Above its scanner slot, the thin shell of a warehouse robot is a free band on each side. A small part should tie this band to the deck plate, one on the left and one on the right: 600 a year.

- Datum: the corner where the shell's inner face meets the level of the deck's underside.
- The shell is upright. An M4 screw comes through it from outside, 11 below the datum, in a slot that allows 2 mm each way fore and aft.
- The deck lies on top. An M4 countersunk screw comes down through it, 43.5 inward.
- The deck goes on last, and nobody can reach under it then.
- A knee or a hand may press on the shell's screw with 200 N.
- Dry indoor use.

Two faces at right angles, each with one screw, call for a plain angle. It is laser cut from 2 mm 5052 and bent once. The same piece fits both sides.

Both holes are 5.4 mm, for M4 clinch nuts. The shell's screw and the deck's screw are then driven from outside, with nothing to hold beneath the deck.

The upper leg is 56 long, which leaves 12.5 mm beyond the deck screw's centre. The other leg hangs down 22, with its nut in the middle, clear of the bend.

The width of 30 settles the strength. A 200 N push acts 10 mm below the upper leg's middle plane: 2,000 N mm. Across the deck screw's hole 24.6 mm of width is left, with a section modulus of 16.4 mm³, which gives 122 MPa. 5052-H32 yields at about 190.

CAD program (CadQuery, mm):

```python
"""Side bracket. Ties the shell's upper band to the deck plate. The origin is on its top, at the shell"""

import cadquery as cq

CLINCH_HOLE = {4: 5.4, 5: 6.4}
WIDTH = 560
SKIN = 1.5
DECK_Z = 322
IN_X = WIDTH / 2 - SKIN
TRIM_Z = 305
SIDE_BRACKET = (56, 30, 22)
MAT_T, DECK_T = 2, 4
FRAME_Z = DECK_Z - MAT_T - DECK_T
DECK_SCREW_X = 235
TRAY_T = 2

long, wide, high = SIDE_BRACKET
section = [
    (0, -high),
    (0, 0),
    (-long, 0),
    (-long, -TRAY_T),
    (-TRAY_T, -TRAY_T),
    (-TRAY_T, -high),
]
bracket = (
    cq.Workplane("XZ")
    .polyline(section)
    .close()
    .extrude(wide / 2, both=True)
    .edges(cq.selectors.NearestToPointSelector((-TRAY_T, 0, -TRAY_T)))
    .fillet(TRAY_T)
    .edges(cq.selectors.NearestToPointSelector((0, 0, 0)))
    .fillet(2 * TRAY_T)
)
bracket = (
    bracket.copyWorkplane(cq.Workplane("XY"))
    .pushPoints([(DECK_SCREW_X - IN_X, 0)])
    .hole(CLINCH_HOLE[4], TRAY_T)
    .copyWorkplane(cq.Workplane("YZ"))
    .pushPoints([(0, TRIM_Z - FRAME_Z)])
    .hole(CLINCH_HOLE[4], TRAY_T)
)

result = bracket
```
